Inside the plastic carrying grip of a portable machine runs a core that takes the whole lifting load, 260 N in a jerk at the middle of the grip. The grip is a tube 105 mm long with a 14.2 mm bore and must come off for replacement. The core is held at one end only, in an upright with a 12 mm bore 25 mm deep, which has a 4.5 mm hole in from the side at half depth; 300 a year are needed.

This is a cantilever, so the section at the upright's face decides. There the moment is 260 × 52.5 = 13.7 N m, and a 12 mm spigot sees 80 MPa. Free-cutting steel takes that with a wide margin, and it turns quickly.

The core steps up to 14 mm outside the upright. That fills the grip's bore with 0.2 mm of play and makes a shoulder that seats against the upright. The spigot is 24.5 mm long, so it ends just inside the bore.

An M4 thread crosses the spigot 12.5 mm from the shoulder, in line with the upright's side hole, and one screw stops both turning and pulling out. It lies inside the bore, away from the most stressed section.

The core is as long as the grip, 105 mm. An M8 thread in its outer end takes a screw and washer, which bear on the steel, keep the tube on and let it be changed with one key.

The model, in CadQuery:

```python
"""Grip core."""

import cadquery as cq

PITCH = {3: 0.5, 4: 0.7, 5: 0.8, 6: 1, 8: 1.25, 10: 1.5, 12: 1}  # ISO coarse, but M12 is a fine thread
LEAD_IN = 0.5
GRIP_L = 105
CORE_D = 14
SPIGOT_D = 12
SPIGOT_L = 24.5
CORE_TAPPED = 13
HANDLE_POST = (16, 25)


def tap_drill(d):
    return round(d - PITCH[d] + 0.01, 1)


def tapped(d, depth):
    """The cutter of a blind tapped hole, sunk from the origin along -Z."""
    core, floor = tap_drill(d), depth + 2 * PITCH[d]
    return (
        cq.Workplane("XZ")
        .polyline([
            (0, 0),
            (d / 2, 0),
            (d / 2, -depth),
            (core / 2, -depth),
            (core / 2, -floor),
            (0, -floor - 0.3 * core),
        ])
        .close()
        .revolve(360, (0, 0, 0), (0, 1, 0))
    )


core = cq.Workplane("XY").circle(CORE_D / 2).extrude(GRIP_L).faces(">Z").chamfer(LEAD_IN)
spigot = cq.Workplane("XY").circle((SPIGOT_D - 0.03) / 2).extrude(-SPIGOT_L).faces("<Z").chamfer(LEAD_IN)
cross_hole = (
    cq.Workplane("YZ", origin=(-SPIGOT_D / 2, 0, -HANDLE_POST[1] / 2))
    .circle(4 / 2)
    .extrude(SPIGOT_D)
)

result = (
    core.union(spigot)
    .cut(tapped(8, CORE_TAPPED).translate((0, 0, GRIP_L)))
    .cut(cross_hole)
)
```
